The wrist of a ladling robot hangs on short pivots above molten aluminium. Each pivot needs a pin that can be fitted entirely from outside, because there is no access behind the plate it goes into.

- On the pin sit a spacer, a bearing of 30 bore and a second spacer, together 50 long. The inner ring must be clamped.
- The bearing is 62 outside.
- Behind the stack is a seat of 30 bore, 10 deep, and behind that an M12 thread on the same axis, at least 15 long.
- Radial load up to 3.1 kN at the bearing's middle, 25 from the plate's face.
- The pivot must come apart again for bearing changes.

Quantity: 60 a year.

With no access from behind, the fastener has to pass through the pin itself. So this is a headed pin with a 13.5 hole from end to end, and an M12 screw pulls it into the plate.

Under the head it measures 59 against 60 for stack and seat. That missing millimetre means the head clamps the spacers and the inner ring before the tip touches bottom. The shank is 0.02 under 30, so it slides in by hand.

The hole costs little strength. The bending moment is 3.1 kN × 25 mm = 78 N m, and the hollow section's modulus is 2,540 mm³, so the stress is about 30 MPa. The head is 60 across and 6 thick; it also covers most of the bearing's mouth against splashes. I turn it from heat-treated 42CrMo4 bar, which resists bruising when pins are pulled out and refitted.

CAD program (build123d, mm):

```python
"""Wrist pin."""

from build123d import *

CLEAR = {3: 3.4, 4: 4.5, 5: 5.5, 6: 6.6, 8: 9, 10: 11, 12: 13.5, 16: 17.5, 20: 22}
SLIP = 0.02  # comes off a pin or pilot
PIN_D = 30
PIN_HEAD_D = 60
PIN_HEAD_T = 6
FORK_GAP = 50
FOREARM_T = 10


def half_section(*corners):
    """The section (r, z) of a round piece; a third number chamfers that corner."""
    with BuildSketch(Plane.XZ) as sketch:
        Polygon(*[c[:2] for c in corners], align=None)
        for r, z, size in [c for c in corners if len(c) > 2]:
            chamfer(sketch.vertices().sort_by_distance((r, z, 0))[0], size)
    return sketch.sketch


def holes(places, d, depth=None):
    with Locations(*places):
        Hole(d / 2, depth)


def pin_section(grip):
    r, tip = (PIN_D - SLIP) / 2, 1 - grip
    return half_section((0, tip), (r, tip, 1), (r, 0), (PIN_HEAD_D / 2, 0, 0.5), (PIN_HEAD_D / 2, PIN_HEAD_T, 1), (0, PIN_HEAD_T))


with BuildPart() as part:
    revolve(pin_section(FORK_GAP + FOREARM_T))
    holes([(0, 0)], CLEAR[12])

result = part.part
```
